Each half of a foam tailplane slides onto a 5 mm carbon tube through the tail boom. Your part caps the half's root, stops it sliding off and keeps it from twisting round the tube. Two per aircraft, 6,000 a year; one design for left and right would please the dealers.

Datum: the boom's centre line at the tailplane's leading edge, x outward, y aft. The boom's stub ends at x = 43 and the half's foam root starts at x = 45.2, both with a symmetric section 141 mm long and 16.9 mm thick; the elevator needs everything behind y = 86. The tube is at y = 72, and a servo plug, 8 × 2.7 mm, passes at y = 47. One M3 screw at x = 0, y = 25 fixes both halves. A slot in the boom leads to it, 14.4 mm wide and 5.4 mm high, centred on the tailplane's middle plane. Each half sees up to 13 N of air load about 20 mm ahead of the tube.

One screw for two halves suggests two tongues that overlap on it. Each is 2.6 mm thick and lies wholly on one side of the middle plane. Turn the part over and it fits the other side, with its tongue under the first, so one mould serves both. Together they fill 5.2 of the slot's 5.4 mm.

The tongue holds the twist: 13 N × 20 mm, taken 47 mm ahead of the tube, is 5.5 N. Even if it all acted at the screw, 43 mm from the rib, a tongue 14 mm wide would see 15 MPa. ASA carries that and stands the sun.

The cap is a 2.2 mm plate with the root's outline, cut off at y = 86 for the elevator. The tube's 5.1 mm hole and an 11 mm hole for the plug are drilled, because they run across the mould's draw.

The model, in FreeCAD:

```python
"""Tail rib."""

import math
import FreeCAD as App
import Part
from FreeCAD import Vector

SIDES = (1, -1)  # upper, lower skin
FAR = 1200
DRAFT = 1
EDGE = 3  # trailing edges, the least that the foam mould fills
TAIL_JOINT, TAIL_RIB_T, TAIL_RIB_END = 43, 2.2, 86
TAIL_ROOT = (0, 141, 16)
TAIL_JOINER_Y = 72
TAIL_JOINER_D = 5
TAIL_LEAD_Y = 47
TAIL_LEAD_D = 11
TAIL_RIB_HOLES = [(TAIL_JOINER_Y, TAIL_JOINER_D + 0.1), (TAIL_LEAD_Y, TAIL_LEAD_D)]
TONGUE_W, TONGUE_T = 14, 2.6
POSTS = [(25, TONGUE_T), (101, -TONGUE_T)]  # only the first number is used here: y of the M3 screw


def tan(degrees):
    return math.tan(math.radians(degrees))


def bar(start, end, d):
    way = Vector(*end) - Vector(*start)
    return Part.makeCylinder(d / 2, way.Length, Vector(*start), way)


def prism(points, way):
    return Part.Face(Part.makePolygon([*points, points[0]])).extrude(way)


def curve(points, tangents):
    """Cubic spline through the points at parameters 0, 1, 2..., with the full end derivatives given."""
    last = len(points) - 1
    slopes = [tangents[0], *[Vector() for _ in range(last - 1)], tangents[1]]
    for _ in range(40):  # settles the slopes to a continuous curvature
        for i in range(1, last):
            slopes[i] = ((points[i + 1] - points[i - 1]) * 3 - slopes[i - 1] - slopes[i + 1]) * 0.25
    after = [p + s * (1 / 3) for p, s in zip(points, slopes)]
    before = [p - s * (1 / 3) for p, s in zip(points, slopes)]
    poles = [points[0], after[0], *[after[i] * 2 - before[i + 1] for i in range(1, last)], before[-1], points[-1]]
    spline = Part.BSplineCurve()
    spline.buildFromPolesMultsKnots(poles, [4, *[1] * (last - 1), 4], [float(i) for i in range(last + 1)], False, 3)
    return spline.toShape()


def foil_z(share, thick, camber, side, edge=EDGE):
    """Height of the upper (1) or lower (-1) skin at a share of the chord: NACA four-digit thickness on a mean line."""
    half = 5 * thick * (0.2969 * share ** 0.5 - 0.126 * share - 0.3516 * share ** 2 + 0.2843 * share ** 3 - 0.1036 * share ** 4)
    return camber * thick * 5.7 * share * (1 - share) * (1 - 0.7 * share) + side * (half + edge / 2 * share)


def foil(x, lead, trail, thick, camber=0.0, inset=0.0, end=1.0, edge=EDGE, slope=0.0):
    """An aerofoil across x, drawn in by inset, and cut off at a share of the chord. slope shears it about y = 0."""
    edges, ends = [], []
    for side in SIDES:
        points = []
        for k in range(9):
            share = (k / 8) ** 2 * end
            y = lead + (trail - lead) * share + inset * (1 - k / 4)
            points.append(Vector(x, y, foil_z(share, thick, camber, side, edge) - side * inset * min(k / 2, 1) - slope * y))
        edges.append(curve(points, [Vector(0, 0, side * (thick * 0.186 - inset / 2)), (points[-1] - points[-2]) * 1.07]))
        ends.append(points[-1])
    return Part.Wire([edges[0], Part.LineSegment(*ends).toShape(), edges[1]])


def tail_rib_blank():
    """One for both sides: turned over, its tongue lies under the other's, and the M3 screw goes through both."""
    y, rise = POSTS[0][0], TAIL_ROOT[2]
    lean = rise * tan(DRAFT * 0.7)
    section = [(TAIL_JOINT, 0), (TAIL_JOINT + lean, -rise), (TAIL_JOINT + TAIL_RIB_T - lean, -rise), (TAIL_JOINT + TAIL_RIB_T, 0), (TAIL_JOINT + TAIL_RIB_T - lean, rise), (TAIL_JOINT + lean, rise)]
    rib = prism([Vector(x, -TAIL_ROOT[1], z) for x, z in section], Vector(0, 2 * TAIL_ROOT[1], 0))
    rib = rib.common(Part.makeLoft([foil(x, *TAIL_ROOT) for x in (TAIL_JOINT - 1, TAIL_JOINT + 4)], True))

    beyond = [(TAIL_RIB_END, 0), (TAIL_RIB_END - 2, -rise), (FAR, -rise), (FAR, rise), (TAIL_RIB_END - 2, rise)]
    rib = rib.cut(prism([Vector(0, a, z) for a, z in beyond], Vector(2 * TAIL_JOINT, 0, 0)))

    low, high = y - TONGUE_W / 2, y + TONGUE_W / 2
    sides = Part.makePolygon([Vector(0, low, 0), Vector(TAIL_JOINT + 1, low, 0), Vector(TAIL_JOINT + 1, high, 0), Vector(0, high, 0)])
    tip = Part.Arc(Vector(0, high, 0), Vector(-TONGUE_W / 2, y, 0), Vector(0, low, 0)).toShape()
    tongue = Part.Face(Part.Wire([*sides.Edges, tip])).extrude(Vector(0, 0, TONGUE_T))
    tongue = tongue.cut(Part.makeCylinder(1.6, TONGUE_T + 2, Vector(0, y, -1)))
    return rib.fuse(tongue).removeSplitter()


rib = tail_rib_blank()
for y, d in TAIL_RIB_HOLES:
    rib = rib.cut(bar((TAIL_JOINT - 2, y, 0), (TAIL_JOINT + 4, y, 0), d))

result = rib.removeSplitter()
Part.show(result)
```
